We need the foot of a medical robot arm, 120 a year. Datum: centre of the mounting face, z up.

- Stand: M10 bolts on Ø188 at 0, 90, 180 and 270°; Ø8 dowels on the same circle at 11° and 169°. Stay within Ø240.
- Above: a Ø80 steel hub bears down at z = 57 through a 0.2 mm friction foil, with a Ø50 spigot 4 mm long. Eight M5 x 20 screws on Ø68, the first at 0°, come from below and need about 8 mm of thread in the hub; a Ø5 dowel sits at −22.5°. Cables come down the middle. Round the hub turns the arm's column, Ø162 at its foot, from z = 58 up.
- Below: a plate Ø167.2 x 1.5 with controllers, on four M3 x 8 screws on Ø161, the first at 0°. Over the plate, controllers and cables need Ø150 of room, 34.1 mm high under the hub's screws and 42.4 mm high outside Ø100.
- Facing 135°: four panel sockets, thread M16 x 1.5 x 8, 25 mm apart, tightened with a socket wrench that is Ø27 outside.

Loads: 141 Nm of tilt that reverses as the arm turns, 330 Nm of torque, 340 N of weight. It gets wiped with disinfectant.

The foot is round, low and open below, so I turn it from 6061 bar, mill both sides and anodise it. It is Ø210 with a 30 mm rim, then a cone up to Ø156.

Under the hub stands a Ø82 pad, 12 mm thick, which leaves the M5 x 20 screws almost 8 mm of thread. Round it the ceiling thins to 6 mm. The tilt reverses at that step, so a 4 mm radius blends it. Over the plate that leaves 35 mm under the M5 heads and 46 mm under the thin ceiling, so the cables clear them by 0.9 and 3.6 mm.

The M10 bolts sit in pockets with 15 mm floors that flare open toward the rim. A bay 114 mm wide at the rim and 29.5 mm high takes the sockets and the Ø27 wrench. Its wall lies 86 mm from the axis and is at least 9 mm thick round the sockets, enough for the 8 mm threads. Three curved slots take weight out of the rim from below. A 5 mm recess lets the plate sit above the stand.

CAD program (CadQuery, mm):

```python
"""Base."""

import math
import cadquery as cq

PITCH = {2: 0.4, 2.5: 0.45, 3: 0.5, 4: 0.7, 5: 0.8}
CLEAR = {3: 3.4, 4: 4.5, 5: 5.5}
EDGE, LEAD_IN = 0.3, 0.5  # chamfers
DOWEL_PLAY = 0.03
SCREW, SPIGOT_D, HUB_PCD, LINK_WALL = 5, 50, 68, 12  # of the large joint
MOUNT_START = 22.5
BASE_D, BASE_RIM_H, BASE_TOP_D, BASE_H, BASE_BLEND = 210, 30, 156, 57, 2
BASE_PCD, BASE_BOLT_HOLE, BASE_POCKET_R, BASE_POCKET_Z, BASE_POCKET_FLARE = 188, 11, 11, 15, 15  # four M10 bolts; the flare in degrees
BASE_RECESS_D, BASE_RECESS_H, BASE_ROOM_D, BASE_PAD_D, BASE_TOP_T = 168, 5, 154, 82, 6
BASE_PAD_BLEND = 4  # where the ceiling meets the pad that carries the arm
BASE_SLOT_R, BASE_SLOT_W, BASE_SLOT_H, BASE_SLOT_ARC = 94, 16, 29, 46  # pockets in the underside
BASE_DOWEL, BASE_DOWEL_DEPTH, BASE_DOWEL_ANGLES = 8, 10, (11, 169)  # not opposite, so that the base goes on one way only
BAY_ANGLE, BAY_R, BAY_W, BAY_H, BAY_CORNER = 135, 86, 118, 29.5, 7  # a bay in the back of the rim, for four M12 sockets and a socket wrench, 27 mm outside, on each
SOCKETS_Y = (-37.5, -12.5, 12.5, 37.5)
SOCKET_Z = 15.5
SOCKET_THREAD = 16
PLATE_T, PLATE_PCD, PLATE_SCREW_L = 1.5, 161, 8  # the plate that shuts the base and carries the controllers


def polar(r, degrees):
    return r * math.cos(math.radians(degrees)), r * math.sin(math.radians(degrees))


def about_z(body, degrees):
    return body.rotate((0, 0, 0), (0, 0, 1), degrees)


def turned(*corners, angle=360):
    """Revolves the (radius, z) corners of a section about z."""
    return cq.Workplane("XZ").polyline(corners).close().revolve(angle, (0, 0, 0), (0, 1, 0))


def thread_depth(d, grip):
    """A thread runs on past the screw's tip, and its tap drill past the thread."""
    return grip + 2 * PITCH[d], grip + 4.5 * PITCH[d]


def drilled(d, depth):
    """A blind hole from z = 0 up."""
    return turned((0, 0), (d / 2, 0), (d / 2, depth), (0, depth + 0.18 * d))


def tapped(d, grip):
    """A blind thread from z = 0 up, for a screw that goes in so far."""
    (thread, hole), core = thread_depth(d, grip), (d - PITCH[d]) / 2
    return turned((0, 0), (d / 2, 0), (d / 2, thread), (core, thread), (core, hole), (0, hole + 0.36 * core))


def base_section():
    top, pilot = BASE_H - LINK_WALL, SPIGOT_D / 2
    recess, rim, room = BASE_RECESS_D / 2, BASE_D / 2, BASE_ROOM_D / 2
    return [
        (recess, EDGE), (recess + EDGE, 0),
        (rim - LEAD_IN, 0), (rim, LEAD_IN),
        (rim, BASE_RIM_H), (BASE_TOP_D / 2, BASE_H),
        (pilot + LEAD_IN, BASE_H), (pilot, BASE_H - LEAD_IN),
        (pilot, top + EDGE), (pilot + EDGE, top),
        (room, top),
        (room, BASE_RECESS_H + EDGE), (room + EDGE, BASE_RECESS_H),
        (recess, BASE_RECESS_H),
    ]


def base_pocket():
    """The bolt pocket on +x, which flares toward the rim."""
    dx, dy = polar(BASE_POCKET_R, 90 + BASE_POCKET_FLARE)
    x, y = BASE_PCD / 2 + dx, dy
    flare_x, flare_y = polar(25, BASE_POCKET_FLARE)
    return (
        cq.Workplane("XY", origin=(0, 0, BASE_POCKET_Z))
        .moveTo(x, y)
        .threePointArc((BASE_PCD / 2 - BASE_POCKET_R, 0), (x, -y))
        .lineTo(x + flare_x, -y - flare_y)
        .lineTo(x + flare_x, y + flare_y)
        .close()
        .extrude(BASE_H)
    )


def base_quarter():
    """A quarter of the base, with the blended bolt pocket on +x."""
    quarter = about_z(turned(*base_section(), angle=90), -45)
    quarter = (
        quarter.edges()
        .filter(lambda e: e.geomType() == "CIRCLE" and abs(e.Center().z - BASE_RIM_H) < EDGE)
        .fillet(BASE_BLEND + 1)
    )
    # the pocket's mouth, without the upright lines where its round end runs into its sides
    mouth = cq.selectors.BoxSelector(
        (BASE_PCD / 2 - BASE_POCKET_R, -20, BASE_POCKET_Z + 1), (BASE_D / 2, 20, BASE_H - 1)
    )
    return (
        quarter.cut(base_pocket())
        .edges(mouth)
        .filter(lambda e: e.geomType() != "LINE" or e.Center().x > BASE_PCD / 2)
        .fillet(BASE_BLEND)
    )


quarter = base_quarter()
base = quarter.union(cq.Workplane().newObject([about_z(quarter, angle).val() for angle in (90, 180, 270)]))

# the ceiling around the pad
top, ceiling = BASE_H - LINK_WALL, BASE_H - BASE_TOP_T
relief = (
    cq.Workplane("XZ")
    .moveTo(BASE_PAD_D / 2, top)
    .lineTo(BASE_ROOM_D / 2, top)
    .lineTo(BASE_ROOM_D / 2, ceiling)
    .lineTo(BASE_PAD_D / 2 + BASE_PAD_BLEND, ceiling)
    .tangentArcPoint((BASE_PAD_D / 2, ceiling - BASE_PAD_BLEND), relative=False)
    .close()
    .revolve(360, (0, 0, 0), (0, 1, 0))
)
base = base.cut(relief)

# bolt holes
base = base.cut(
    cq.Workplane("XY").polarArray(BASE_PCD / 2, 0, 360, 4).circle(BASE_BOLT_HOLE / 2).extrude(BASE_POCKET_Z)
)

# pockets in the underside
inner, outer, half = BASE_SLOT_R - BASE_SLOT_W / 2, BASE_SLOT_R + BASE_SLOT_W / 2, BASE_SLOT_ARC / 2
slot = (
    cq.Workplane("XY")
    .moveTo(*polar(inner, -half))
    .threePointArc((inner, 0), polar(inner, half))
    .tangentArcPoint(polar(outer, half), relative=False)
    .threePointArc((outer, 0), polar(outer, -half))
    .tangentArcPoint(polar(inner, -half), relative=False)
    .close()
    .extrude(BASE_SLOT_H)
)
for k in range(3):
    base = base.cut(about_z(slot, BAY_ANGLE + 90 + 90 * k))

# the bay and its sockets
bay = (
    cq.Workplane("XY")
    .box(BAY_W, BAY_W, BAY_H, centered=(False, True, False))
    .edges("|Z")
    .fillet(BAY_CORNER)
    .translate((BAY_R, 0, 0))
)
sockets = (
    cq.Workplane("YZ", origin=(BAY_R, 0, SOCKET_Z))
    .pushPoints([(y, 0) for y in SOCKETS_Y])
    .circle(SOCKET_THREAD / 2)
    .extrude(-BAY_R / 3)
)
base = base.cut(about_z(bay, BAY_ANGLE)).cut(about_z(sockets, BAY_ANGLE))

# dowels in the underside
dowel = drilled(BASE_DOWEL, BASE_DOWEL_DEPTH)
for angle in BASE_DOWEL_ANGLES:
    base = base.cut(dowel.translate((*polar(BASE_PCD / 2, angle), 0)))

# threads for the plate's screws
plate_thread = tapped(3, PLATE_SCREW_L - PLATE_T)
for angle in (0, 90, 180, 270):
    base = base.cut(plate_thread.translate((*polar(PLATE_PCD / 2, angle), BASE_RECESS_H)))

# the seat of the output hub: eight screws and a dowel
seat = cq.Workplane("XY", origin=(0, 0, top))
base = base.cut(seat.polarArray(HUB_PCD / 2, 0, 360, 8).circle(CLEAR[SCREW] / 2).extrude(LINK_WALL))
base = base.cut(
    cq.Workplane("XY", origin=(0, 0, top))
    .pushPoints([polar(HUB_PCD / 2, -MOUNT_START)])
    .circle((SCREW + DOWEL_PLAY) / 2)
    .extrude(LINK_WALL)
)

result = base
```
